A small brushed motor in a toy, running at 7,500 rpm, must drive a crown wheel of 30 teeth, module 0.5, at 3:1. Along the motor's 2 mm knurled shaft, counted from the motor's face, the shaft ends at 9 mm, the crown's teeth lie between 7.8 and 8.8 mm, and the crown's hub begins at 12.7 mm; the crown's tooth tips stand 2.35 mm from the shaft's axis and their floor 3.35 mm. The motor gives about 1 mN m, but a child who forces the wheel can send back up to 7 mN m; 200,000 parts a year are pressed on, all to the same depth.

Three to one on 30 teeth leaves 10 teeth here. So few would have thin roots, so the profile is shifted outward by 0.3 module. That leaves about 1 mm of acetal between root and bore, and the tips still clear the crown's floor by 0.2 mm.

The bore is blind and 5 mm deep. When the shaft's end meets its floor, the pinion starts 4 mm from the motor's face, so the press needs no depth gauge. The crown's teeth then work over the last part of the bore, where the steel shaft still backs the pinion. At 1.94 mm the bore grips the knurled shaft, and a 0.4 mm chamfer leads it on.

The teeth are 7.5 mm long and end 1.2 mm short of the crown's hub. Injection moulding forms them in one straight draw, with the gate on the closed end, away from the flanks.

The model, in OpenSCAD:

```openscad
// Motor pinion. z = 0 is its open end, 4 mm from the motor's face; z runs away from the motor.

$fn = 96;

eps = 0.01;

MODULE = 0.5;
PRESSURE = 20;
SHIFT = 0.3;
BACKLASH = 0.06;
PIN_BORE = 1.94;
LEAD_IN = 0.4;
MOTOR_SHAFT_L = 9;
MOTOR_TEETH = 10;
PINION_FROM = 4;
PINION_L = 7.5;
FLANK_STEPS = 12;

function polar(r, angle) = r * [cos(angle), sin(angle)];

function tip_r(teeth, shift) = MODULE * (teeth / 2 + 1 + shift);

// The centre of the circle through three points.
function arc_centre(a, b, c) =
    let (u = b - a, v = c - a)
    a + [v.y * (u * u) - u.y * (v * v), u.x * (v * v) - v.x * (u * u)] / (2 * cross(u, v));

// Points on the arc from a through b to c.
function arc(a, b, c) =
    let (
        m = arc_centre(a, b, c),
        from = atan2(a.y - m.y, a.x - m.x),
        sweep = atan2(cross(a - m, c - m), (a - m) * (c - m))
    )
    [for (i = [0 : FLANK_STEPS]) m + polar(norm(a - m), from + sweep * i / FLANK_STEPS)];

// Involute teeth, the first of them on +x.
module spur(teeth, height, shift) {
    pitch = MODULE * teeth / 2;
    base = pitch * cos(PRESSURE);
    root = pitch - MODULE * (1.25 - shift);
    tip = tip_r(teeth, shift);

    function involute(r) = let (a = acos(min(base / r, 1))) tan(a) * 180 / PI - a;
    function half(r) =
        (PI * MODULE / 2 + 2 * shift * MODULE * tan(PRESSURE) - BACKLASH) / 2 / pitch * 180 / PI
        + involute(pitch) - involute(r);
    function flank(k, side, radii) =
        let (p = [for (r = radii) polar(r, 360 * k / teeth + side * half(r))])
        arc(p[0], p[1], p[2]);

    mid = (root + tip) / 2;
    linear_extrude(height)
        polygon([
            for (k = [0 : teeth - 1])
                each concat(flank(k, -1, [root, mid, tip]), flank(k, 1, [tip, mid, root]))
        ]);
}

// The chamfer at the mouth of a bore that runs up from z = 0.
module lead_in(d, size = LEAD_IN) {
    translate([0, 0, -eps])
        cylinder(h = size + 0.2 + eps, r1 = d / 2 + size + eps, r2 = d / 2 - 0.2);
}

difference() {
    spur(MOTOR_TEETH, PINION_L, SHIFT);

    // pressed home
    translate([0, 0, -eps])
        cylinder(h = MOTOR_SHAFT_L - PINION_FROM + eps, d = PIN_BORE);
    lead_in(PIN_BORE);
}
```
